We need the cover for the battery bay of a cargo drone, 60 a year. Datum: nose tip, x aft along the fuselage axis, z up.

- **Opening:** 321.2 mm long, corner radius 30.6. Its sill rises from z 47 at x 108 to z 80 at x 428. The ends stand square to the sill.
- **Surface to continue:** half widths of 87, 114, 130 and 139 mm at x 100, 200, 320 and 470, with tops at z 97, 127, 142 and 146. Sections are nearly elliptical and widest at z 0.
- **Seal:** foam tape, 2.4 thick when free, on a ledge 3.65 below the outer surface. It wants about 0.75 of squeeze.
- **Hold-down:** a tongue under the front edge, and two M3 thumb screws at x 398, y ±45.

Suction reaches about 30 N. It works in rain and sun, from -20 to 45 °C.

The cover has to continue a double-curved surface and press evenly on a seal. A formed ASA shell does both, if its long sides are held down: one raised tool gives the curve, and ASA stands up to sun and rain. At 60 a year a forming tool is enough.

The seal sets the wall. With 3.65 mm from ledge to outer surface, a 2 mm shell leaves 1.65 mm for the tape, which squeezes it by 0.75.

The whole cover lies at least 47 mm above the fuselage's widest line. Its sides therefore lean inward and the shell lifts off the tool.

The outline is 320 mm long with 30 mm corners, which leaves 0.6 mm all round. Corners are milled after forming. Two 3.4 mm holes clear the M3 thumb screws at x 398. With the tongue in front they share 30 N, but they don't hold the long sides, whose edges lie about 100 mm from the screws, measured round the curve. Over 0.07 m², 30 N is about 0.4 kPa. With these screws alone, that would bend a 2 mm strip of ASA (E 2000 MPa) outward by 0.0004 × 100⁴ / (8 × 2000 × 0.67) = 3.7 mm, and the tape pushes the same way.

The sides would lift off the seal, which has only 0.75 mm of squeeze. So each side has three more M3 thumb screws in 3.4 mm holes, 15 mm above the sill at x 158, 268 and 378. Even if the edge only rests on them, suction bends the 110 mm between two screws by 5 × 0.0004 × 110⁴ / (384 × 2000 × 0.67) = 0.57 mm, and the 50 mm beyond the outer ones by less. The tape's own push fades as it expands, so the seal stays shut. The price is eight screws to undo at each change of batteries.

The six new screws need catches, which are asked of the ledge's designer: 12 mm wide, with M3 inserts, bonded under the ledge. They reach up to the cover's inner face, and no deeper than 12 mm below its outer surface, so that the batteries pass them.

The model, in build123d:

```python
"""Nose hatch. The origin is the middle of its sill, at x 268, z 64 from the nose tip; x runs aft along the sill, which rises by 6 degrees."""

import functools
import math
from bisect import bisect_right
from build123d import *

SIDES = (-1, 1)
SEAM = 0.09  # each half of a shell stands so far off its parting plane
PLY = 4
M3_CLEAR = 3.4
HULL_ROWS = (
    (0, 0, 0, 0, 0, 2, 2),
    (10, 28, 28, -26, 0, 2, 2),
    (40, 56, 60, -48, 0, 2, 2.1),
    (100, 87, 97, -71, 0, 2.1, 2.3),
    (200, 114, 127, -92, 0, 2.3, 2.6),
    (320, 130, 142, -108, 0, 2.3, 2.6),
    (470, 139, 146, -122, 0, 2.3, 2.6),
    (620, 140, 143, -130, 0, 2.3, 2.6),
    (800, 134, 133, -132, 0, 2.3, 2.5),
    (1000, 116, 112, -118, 0, 2.3, 2.4),
    (1200, 88, 88, -91, 0, 2.2, 2.2),
    (1400, 61, 62, -55, 0, 2.1, 2.1),
    (1600, 45, 44, -39, 0, 2, 2),
    (1780, 35, 35, -35, 0, 2, 2),
    (1840, 32, 32, -32, 0, 2, 2),
)
WALL = 2
DRAFT = 0.025
JOINT_X = 1202
NOSE_HATCH = (Pos(268, 0, 64) * Rot(0, -6, 0), 320, 30, 1)
REAR_HATCH = (Pos(1043, 0, 50) * Rot(0, 4.5, 0), 262, 22, 1)
CATCH_Y = 45
CATCH_REACH = 36
SIDE_SCREWS = ((158, 268, 378), 15)  # along each long side: x, and height above the sill
BAY_FRAME_X = (436, 798)
JOINT_FRAME_X = (JOINT_X - PLY / 2, JOINT_X + PLY / 2)


def at(place, x=0, y=0, z=0):
    return (place * Pos(x, y, z)).position


def way(place, x, y, z):
    return at(place, x, y, z) - place.position


def flip(v, side):
    return Vector(v.X, side * v.Y, v.Z)


def sided(place, side, even="XZ"):
    """The place on that side for a piece that is symmetric about its own plane `even`."""
    if side > 0:
        return place
    x, z = flip(way(place, 1, 0, 0), side), flip(way(place, 0, 0, 1), side)
    return Location(Plane(flip(place.position, side), -x if even == "YZ" else x, -z if even == "XY" else z))


def steps(first, last, count):
    return [first + (last - first) * k / (count - 1) for k in range(count)]


def solve(gap, low, high):
    """Where gap changes its sign between low and high."""
    for _ in range(26):
        middle = (low + high) / 2
        low, high = (middle, high) if (gap(middle) > 0) == (gap(low) > 0) else (low, middle)
    return low


def round_bar(place, d, low, high):
    return Solid.make_cylinder(d / 2, high - low, Plane(place * Pos(0, 0, low)))


def cut(*shapes):
    add(shapes, mode=Mode.SUBTRACT)


@functools.cache
def blend(rows, x):
    """The row at x, on curves that pass through the rows and never overshoot them. A body that starts in a point gets a round nose."""
    warp = (lambda v: math.sqrt(max(v - rows[0][0], 0))) if rows[0][1] == 0 else (lambda v: v)
    knots = [warp(r[0]) for r in rows]
    k = min(max(bisect_right(knots, warp(x)) - 1, 0), len(rows) - 2)
    h = knots[k + 1] - knots[k]
    t = (warp(x) - knots[k]) / h

    def slope(j, i):
        p, q = ((rows[m + 1][i] - rows[m][i]) / (knots[m + 1] - knots[m]) for m in (max(j - 1, 0), min(j, len(rows) - 2)))
        return 2 * p * q / (p + q) if p * q > 0 else 0

    return [(1 + 2 * t) * (1 - t) ** 2 * rows[k][i] + t * t * (3 - 2 * t) * rows[k + 1][i] + h * t * (1 - t) * ((1 - t) * slope(k, i) - t * slope(k + 1, i)) for i in range(1, 7)]


def oval_point(rows, x, angle, inset=0):
    """The point at that angle from the top, toward +y, and so far under the skin."""

    def radius(x, angle):
        half, top, bottom, mid, above, below = blend(rows, x)
        s, c = math.sin(math.radians(angle)), math.cos(math.radians(angle))
        high, n = (top - mid, above) if c > 0 else (mid - bottom, below)
        return (abs(s / half) ** n + ((abs(c) + DRAFT * abs(s)) / high) ** n) ** (-1 / n)

    r = radius(x, angle)
    if inset:
        r -= inset * math.hypot(1, radius(x + 0.5, angle) - radius(x - 0.5, angle), math.degrees(radius(x, angle + 0.5) - radius(x, angle - 0.5)) / r)
    return Vector(x, r * math.sin(math.radians(angle)), blend(rows, x)[3] + r * math.cos(math.radians(angle)))


def oval_curve(rows, x, inset, side, shift=0, count=17):
    points = [oval_point(rows, x, side * a, inset) + Vector(0, shift, 0) for a in steps(0, 180, count)]
    ends = [Vector(0, side * k, -DRAFT) * (a - b).length * math.cos(math.pi / 2 / (count - 1)) for a, b, k in ((points[0], points[1], 1), (points[-1], points[-2], -1))]
    return Edge.make_spline(points, ends, parameters=list(range(count)), scale=False)


def stations(rows, first, last):
    """Where a loft takes its sections: close together at a round nose and at both ends."""
    nose, tail = rows[0][0], rows[-1][0]
    if rows[0][1]:
        xs = steps(first, last, round((last - first) / 16) + 2)
    else:
        a, b = (math.sqrt((x - nose) / (tail - nose)) for x in (first, last))
        xs = [nose + (tail - nose) * u * u for u in steps(a, b, round(32 * (b - a)) + 4)]
    return sorted(xs + [end + share * (xs[k] - end) for end, k in ((first, 1), (last, -2)) for share in (0.15, 0.45)])


@functools.cache
def oval_body(rows, first, last, inset=0):
    return Solid.make_loft([Wire([oval_curve(rows, x, inset, side) for side in SIDES]) for x in stations(rows, first, last)])


hull_point = functools.partial(oval_point, HULL_ROWS)
hull_body = functools.partial(oval_body, HULL_ROWS)


def hull_seat(x, angle):
    """A place on the skin: z is its normal, x points aft."""
    aft, around = hull_point(x + 1, angle) - hull_point(x - 1, angle), hull_point(x, angle + 1) - hull_point(x, angle - 1)
    off_seam = SEAM * (angle > 0) if angle % 180 else 0
    return Location(Plane(hull_point(x, angle) + Vector(0, off_seam, 0), aft, aft.cross(around)))


def door_outline(door, gap=0):
    """A door seen from the side, in its own frame."""
    _, length, corner, up = door
    with BuildSketch(Plane.XZ) as outline:
        with Locations((0, up * 100)):
            RectangleRounded(length + 2 * gap, 200 + 2 * gap, corner + gap)
    return outline.sketch


def door_body(door, inset):
    """The fuselage about a door, in the door's frame."""
    place, length, _, _ = door
    reach = length / 2 + 30 + inset
    return hull_body(place.position.X - reach, place.position.X + reach, inset).moved(place.inverse())


def catch_seat(frame_x):
    """On the skin over a hatch's catch, which reaches forward from that frame."""
    x = frame_x - PLY / 2 - CATCH_REACH
    seat = hull_seat(x, solve(lambda a: hull_point(x, a).Y - CATCH_Y, 0, 90))
    normal = way(seat, 0, 0, 1)
    return Location(Plane(seat.position, (1, 0, 0), (0, normal.Y, normal.Z)))


CATCHES = [catch_seat(x) for x in (BAY_FRAME_X[0], JOINT_FRAME_X[0])]


def holes(places, d, depth=6):
    return [(place, d, depth) for place in places]


HATCH_HOLES = [holes([door[0].inverse() * sided(seat, side) for side in SIDES], M3_CLEAR) for door, seat in zip((NOSE_HATCH, REAR_HATCH), CATCHES)]


def side_seat(x):
    """On the skin at a screw that holds a long side on its seal."""
    to_sill = NOSE_HATCH[0].inverse()
    return hull_seat(x, solve(lambda a: at(to_sill, *hull_point(x, a)).Z - SIDE_SCREWS[1], 0, 90))


SIDE_HOLES = holes([NOSE_HATCH[0].inverse() * sided(side_seat(x), side) for side in SIDES for x in SIDE_SCREWS[0]], M3_CLEAR)


def drill(bores):
    for place, d, depth in bores:
        cut(round_bar(place, d, -depth, 4))


def door_shell(door):
    add(door_body(door, 0))
    cut(door_body(door, WALL))
    extrude(door_outline(door), 200, both=True, mode=Mode.INTERSECT)


with BuildPart() as hatch:
    door_shell(NOSE_HATCH)
    drill(HATCH_HOLES[0] + SIDE_HOLES)

result = hatch.part
```
